A carriage is pulled along by an HTD 3M belt, 15 mm wide, with up to 135 N, and this part grips one run of it under the carriage, with a separate jaw pressing on the belt's back. Measured from the carriage's underside and the drive's centre line, the belt's pitch line is 11.46 mm to one side with its teeth facing inward, its upper edge is 12 mm down on some axes and 14 on others, and the returning run's teeth come to 9.9 mm on the other side. The carriage offers two M4 screws, 10 mm apart and 3.5 mm to the returning run's side, the jaw has two M3 screws 9 mm apart and 7 mm down, the floor is 28 mm below at the nearest, and we need 600 a year.

The belt must not creep, so its teeth carry the pull. The gripping face has gaps at 3 mm pitch, 2 wide and 1.25 deep with round floors, which take the teeth whole. On a length of 18 there are five full gaps and a half one at each end: 135 / 5 = 27 N a tooth.

I mill the block from 6061-T6, and a 2 mm ball cutter run across the face makes the gaps. It hangs 27 down, 1 mm clear of the nearest floor. Where the belt sits lower, it is held over 13 of its 15 mm, which I accept so that one part fits every axis.

The back face lies at 9, which leaves 0.9 to the returning teeth. The belt's pull tips the block, and puts just under 200 N on the more loaded M4 screw; its thread is 10 deep. The jaw's M3 threads enter above the belt, so they don't cut into it.

The model, in build123d:

```python
"""Belt clamp."""

import math
from functools import cache
from build123d import *

PITCH = {3: 0.5, 4: 0.7, 5: 0.8, 6: 1.0, 8: 1.25}
UP = (0, 0, 0)
BACK = (-90, 0, 0)


def pair(half, middle=0):
    return middle - half, middle + half


def row(count, pitch, middle=0):
    return tuple(middle + (k - (count - 1) / 2) * pitch for k in range(count))


def facing(way, xs, ys, zs):
    """A grid of places whose z axis points out of the face."""
    xs, ys, zs = (v if isinstance(v, tuple) else (v,) for v in (xs, ys, zs))
    return [Location((x, y, z), way) for x in xs for y in ys for z in zs]


def deeper(places, depth):
    return [at * Pos(0, 0, -depth) for at in places]


BELT_PITCH = 3
BELT_BACK = 0.8
BELT_LAND = 0.38
TOOTH_H = 1.15
PULLEY_TEETH = 24
PULLEY_R = PULLEY_TEETH * BELT_PITCH / (2 * math.pi)
CLAMP_L = 18
CLAMP_H = 27
CLAMP_BACK = -9
JAW_T = 4
JAW_PINCH = 0.2
TOOTH_GAPS, GAP_W, GAP_DEEP = row(CLAMP_L // BELT_PITCH + 1, BELT_PITCH), 2, TOOTH_H + 0.1  # round gaps as in an HTD 3M pulley, which take the belt's teeth whole
CLAMP_FACE, JAW_FACE = PULLEY_R - BELT_LAND, PULLEY_R + BELT_BACK - JAW_PINCH
CLAMP_HOLES = facing(UP, pair(5), -3.5, 0)
JAW_HOLES = facing(BACK, pair(4.5), JAW_FACE + JAW_T, -7)


def block(x, y, z, mode=Mode.ADD):
    """A box between limits."""
    with Locations([(sum(x) / 2, sum(y) / 2, sum(z) / 2)]):
        Box(abs(x[1] - x[0]), abs(y[1] - y[0]), abs(z[1] - z[0]), mode=mode)


def stadium(centres, width):
    """A slot's face, along x."""
    a, r = centres / 2, width / 2
    return Face(Wire([Edge.make_line((-a, -r), (a, -r)), Edge.make_three_point_arc((a, -r), (a + r, 0), (a, r)),
                      Edge.make_line((a, r), (-a, r)), Edge.make_three_point_arc((-a, r), (-a - r, 0), (-a, -r))]))


def turned(profile, places=(Pos(),), mode=Mode.ADD):
    """A profile of (diameter, z) revolved about the z axis of each place."""
    section = Face(Wire.make_polygon([(d / 2, 0, z) for d, z in profile]))
    with Locations(*places):
        add(Solid.revolve(section, 360, Axis.Z), mode=mode)


def tap(places, m, depth, through=False):
    """A metric thread; a blind one has its tap drill and the drill's point under it."""
    core, drilled = m - PITCH[m], depth + 2 * PITCH[m]
    blind = [(core, -depth), (core, -drilled), (0, -drilled - 0.3 * core)]
    turned([(0, 0), (m, 0), (m, -depth), *([(0, -depth)] if through else blind)], places, Mode.SUBTRACT)


@cache
def make_belt_clamp():
    centre = CLAMP_FACE - GAP_DEEP + GAP_W / 2
    with BuildPart() as clamp:
        block(pair(CLAMP_L / 2), (CLAMP_BACK, CLAMP_FACE), (-CLAMP_H, 0))
        with Locations(*facing(UP, TOOTH_GAPS, centre + GAP_W / 2, 0)):
            add(Solid.extrude(Rot(0, 0, 90) * stadium(GAP_W, GAP_W), (0, 0, -CLAMP_H)), mode=Mode.SUBTRACT)
        tap(CLAMP_HOLES, 4, 10)
        tap(deeper(JAW_HOLES, JAW_FACE + JAW_T - CLAMP_FACE), 3, 8)
    return clamp.part


result = make_belt_clamp()
```
